- Upright left wall of a drawing robot's chassis; it traps a motor and guides the pen arm. 3,000 a year, dry indoor use.
- Datum: paper under the axle, x rearward, z up.
- Horizontal deck, 3 mm thick, mid-height z 32.5. Its hook neck is 7.6 long and its hook 9.5 overall, from x -50.8 to -41.3. Tabs at x ±16.2 to ±24.2 and 32 to 40.
- Motor boss 9 diameter, 1.5 high, at z 40.5.
- Rear shelf, 3 mm, at z 12.5, slides in from behind as far as x 49.5.
- Front plate, 3 mm, at x -41.2, drops from above to z 58 and may press down with 30 N.
- Pen arm, 3 mm, at x -18.3. Its end works between z 36.3 and 53 and enters from inside, 17 mm higher. It must fall freely yet hold the pen steady.
- An 81 mm wheel turns 4 mm outside the wall's inner face.

A flat wall with slots in one plane suits laser-cut 3 mm MDF, which also leaves 1 mm to the wheel.

The deck's hook goes through a 9.8 mm slot, and the wall then swings shut over the tabs. Slots that grip are 2.91 mm high. The two tab slots beside the motor have 0.2 mm of play at each end and the rearmost one 0.05 mm, so one tab locates the wall and the others cannot fight it.

The arm's slot is 3.25 mm wide: 0.25 mm lets the arm fall, and more would show at the nib. It runs from z 36 to 73.5 because the arm's end, 53 mm high at its top, goes in 17 mm above its working place.

A 9.5 mm hole clears the motor boss. The front lap is open at the top and the rear lap at the back, to suit the way each neighbour arrives. The outline is a dome of 63.5 mm radius cut by a 60 mm nose, with its lower edge 7.5 mm above the paper.

The part in build123d (millimetres):

```python
"""Left side, drawn flat: x is the brief's x, y is its height z, and the thickness runs outward from the inner face."""

from build123d import *

T = 3  # white-faced MDF
GRIP = 0.09  # fixed slots are this much tight
SLOT = T - GRIP
GUIDE_FIT = 0.25  # play of the pen arm in its slot, which takes the pen's twist
END_PLAY = 0.2  # along a tab
LOCATE = 0.05  # at the ends of the tab that lines a side up with the base
EAR_PITCH = 35
SHAFT_OFFSET = 8
WHEEL_D = 81
AXLE_Z = WHEEL_D / 2
BASE_MID = AXLE_Z - SHAFT_OFFSET
REAR_Z = 11  # underside of the rear base
REAR_MID = REAR_Z + T / 2
FRONT_X = -41.2  # middle of the front plate
ARM_X = -18.3  # middle of the pen arm
SKIRT_Z = 7.5
DOME_AT, DOME_R = (-3.5, 17), 63.5
NOSE_AT, NOSE_R = (8.5, 33), 60
SIDE_LAP_Z = 58
REAR_LAP_X = 49.5
BOSS_HOLE_D = 9.5
ARM_SLOT_Z, ARM_SLOT_W = (36, 73.5), (T + GUIDE_FIT, 4)  # left, right
HOOK_SLOT_X = (-49, -39.2)
PRONG_W = 2.6
MOTOR_TAB_X, REAR_TAB_X = (21.3, 24.2), (32, 40)


def span(x0, x1, y0, y1):
    """A rectangle between two x and two y."""
    return Pos((x0 + x1) / 2, (y0 + y1) / 2) * Rectangle(abs(x1 - x0), abs(y1 - y0), mode=Mode.PRIVATE)


def shell_outline(lap_z):
    """Dome, nose and the lap for the front plate, as seen from the robot's left."""
    with BuildSketch(mode=Mode.PRIVATE) as outline:
        with Locations(DOME_AT):
            Circle(DOME_R)
        with Locations(NOSE_AT):
            Circle(NOSE_R, mode=Mode.INTERSECT)
        add(span(-2 * DOME_R, 2 * DOME_R, SKIRT_Z, 2 * DOME_R), mode=Mode.INTERSECT)
        add(span(FRONT_X - SLOT / 2, FRONT_X + SLOT / 2, lap_z, 2 * DOME_R), mode=Mode.SUBTRACT)
    return outline.sketch


arm_slot_w = ARM_SLOT_W[0]

prong_x = (EAR_PITCH - PRONG_W) / 2
tabs = [(-MOTOR_TAB_X[1], -prong_x, END_PLAY), (prong_x, MOTOR_TAB_X[1], END_PLAY), (*REAR_TAB_X, LOCATE)]
outline = shell_outline(SIDE_LAP_Z)
with BuildPart() as side:
    with BuildSketch():
        add(outline)
        for x0, x1 in [HOOK_SLOT_X] + [(x0 - play, x1 + play) for x0, x1, play in tabs]:
            add(span(x0, x1, BASE_MID - SLOT / 2, BASE_MID + SLOT / 2), mode=Mode.SUBTRACT)
        add(span(REAR_LAP_X, DOME_R, REAR_MID - SLOT / 2, REAR_MID + SLOT / 2), mode=Mode.SUBTRACT)
        add(span(ARM_X - arm_slot_w / 2, ARM_X + arm_slot_w / 2, *ARM_SLOT_Z), mode=Mode.SUBTRACT)
        with Locations((0, AXLE_Z)):
            Circle(BOSS_HOLE_D / 2, mode=Mode.SUBTRACT)  # 28BYJ-48 boss
    extrude(amount=T)

result = side.part
```
